- A coloured cup in a toy's back that receives a square tile and guides it onto two code plungers.
- Datum: pocket floor, centred; x along the back, z outward.
- Pocket in the back: 46.4 × 48.4 mm, corner radius 6.2.
- Tile base: 42.3 × 44.3 × 8.4 mm, hollow below, with a notch 3 mm wide and 3.3 mm high at the foot of its +x wall. It must go in one way round only.
- Plungers: 3 mm, at (0, ±7).
- Two spring catches of the back rise at y = ±22.7 to ±24.4. They taper from 6 mm wide at z = −1 to 2 mm at z = 13.5, and reach inward over the tile at z = 10.
- Circuit board face at z = −7.5, with screws 2.6 × 8 at (±10, 0). The back has 5.9 mm holes there.
- Saliva and wiping; 200,000 a year.

The colour tells a child where the tile goes, so the cup is a separate piece, moulded in coloured ABS.

Outside it is 46 × 48 mm at the floor, about 0.2 mm clear of the pocket all round. Inside it leaves 0.3 mm round the tile. That makes walls of 1.6 mm at the floor, thinning slightly upward with the draft. The rim is crowned to a 66 mm radius, 16 mm high in the middle.

Each catch passes through a tapered window, 0.4 mm wider than the catch on each side. A bridge of rim 1.8 mm high closes the window above, so the edge stays whole under small fingers.

Two bosses reach down through the back to the circuit board. The board's own screws then hold board and socket together, and no screw shows. A rib 3 mm high at the +x wall blocks a tile turned the wrong way. Plunger holes are 3.3 mm.

CAD program (FreeCAD, mm):

```python
"""Square socket."""

import math
import FreeCAD as App
import Part
from FreeCAD import Vector

DRAFT = 0.6
COVE = 0.8
PILOT = 2.1
BOSS = 5.5
SOCKET_X = 23
SOCKET_Y = 24
SOCKET_R = 6
SOCKET_FLOOR = 62
SOCKET_TOP = 78
SOCKET_WALL = 1.6
SOCKET_SCREWS = [(10, 0), (-10, 0)]
CODE_PEGS = [(0, 7), (0, -7)]
PLUNGER_D = 3.0
TILE_BOARD_W = 54.5
SOCKET = (-SOCKET_X, SOCKET_X, -SOCKET_Y, SOCKET_Y, SOCKET_R)


def post(at, d, tip, root):
    """A round boss along Z: d across at its tip, wider at its root."""
    wide = d / 2 + (root - tip) * math.tan(math.radians(DRAFT))
    return Part.makeCone(d / 2, wide, root - tip, Vector(*at, tip))


def pin(at, d, z0, z1):
    """A round hole or peg along Z, without draft."""
    return Part.makeCylinder(d / 2, z1 - z0, Vector(*at, z0))


def pilot(at, mouth, floor, d=PILOT):
    """The cored hole for a thread-forming screw: d across at the mouth, with draft."""
    narrow = d / 2 - (floor - mouth) * math.tan(math.radians(DRAFT))
    return Part.makeCone(d / 2, narrow, floor - mouth, Vector(*at, mouth))


def contour(x0, x1, y0, y1, r, grow, z):
    """A closed rectangle with corner radius r, anticlockwise, moved outward by grow."""
    x0, x1, y0, y1 = x0 - grow, x1 + grow, y0 - grow, y1 + grow
    if not r:
        return Part.makePolygon([Vector(x0, y0, z), Vector(x1, y0, z), Vector(x1, y1, z),
                                 Vector(x0, y1, z), Vector(x0, y0, z)])
    r += grow
    arcs = []
    for x, y, start in ((x1 - r, y0 + r, -90), (x1 - r, y1 - r, 0), (x0 + r, y1 - r, 90), (x0 + r, y0 + r, 180)):
        angles = [math.radians(start + turn) for turn in (0, 45, 90)]
        arcs.append(Part.Arc(*[Vector(x + r * math.cos(a), y + r * math.sin(a), z) for a in angles]))
    edges = []
    for here, following in zip(arcs, arcs[1:] + arcs[:1]):
        edges.append(here.toShape())
        edges.append(Part.makeLine(here.EndPoint, following.StartPoint))
    return Part.Wire(edges)


def slab(outline, tip, root, grow=0.0):
    """A wall, rib or pocket along Z: the outline at its tip, wider at its root."""
    wide = grow + abs(root - tip) * math.tan(math.radians(DRAFT))
    return Part.makeLoft([contour(*outline, grow, tip), contour(*outline, wide, root)], True, True)


def tub(outline, tip, root, grow=0.0, r=COVE):
    """A slab whose edges are rounded at its tip: the room in a cup."""
    solid = slab(outline, tip, root, grow)
    return solid.makeFillet(r, [e for e in solid.Edges if abs(e.CenterOfMass.z - tip) < 0.01])


def catch_window(side):
    high = SOCKET_TOP - SOCKET_FLOOR - 1.8
    y0, y1 = side * (SOCKET_Y - SOCKET_WALL - 2.2), side * 30
    corners = [(-3.4, -1), (3.4, -1), (1.3, high), (-1.3, high), (-3.4, -1)]
    face = Part.Face(Part.makePolygon([Vector(x, y0, z) for x, z in corners]))
    return face.extrude(Vector(0, y1 - y0, 0))


def tile_key():
    """A rib in the socket and a notch in the tile, so that the code pegs meet their own plungers"""
    wall = SOCKET_X - SOCKET_WALL
    return slab((wall - 3, wall + 0.6, -1.2, 1.2, 0), 3, -0.5)


top, low = SOCKET_TOP - SOCKET_FLOOR, TILE_BOARD_W - SOCKET_FLOOR

crown = pin((0, top - 66), 132, -30, 30)
crown.rotate(Vector(0, 0, 0), Vector(1, 0, 0), 90)

part = slab(SOCKET, top + 1, 0, -0.2).common(crown)
part = part.cut(tub(SOCKET, SOCKET_WALL, top + 1, -SOCKET_WALL - 0.05))
part = part.cut([catch_window(side) for side in (1, -1)])

key = tile_key().translated(Vector(0, 0, SOCKET_WALL))
part = part.fuse([post(p, BOSS, low, 0) for p in SOCKET_SCREWS] + [key]).removeSplitter()
part = part.cut([pilot(p, low, 0.3) for p in SOCKET_SCREWS] + [pin(p, PLUNGER_D + 0.3, -1, 3) for p in CODE_PEGS])

result = part
Part.show(result)
```
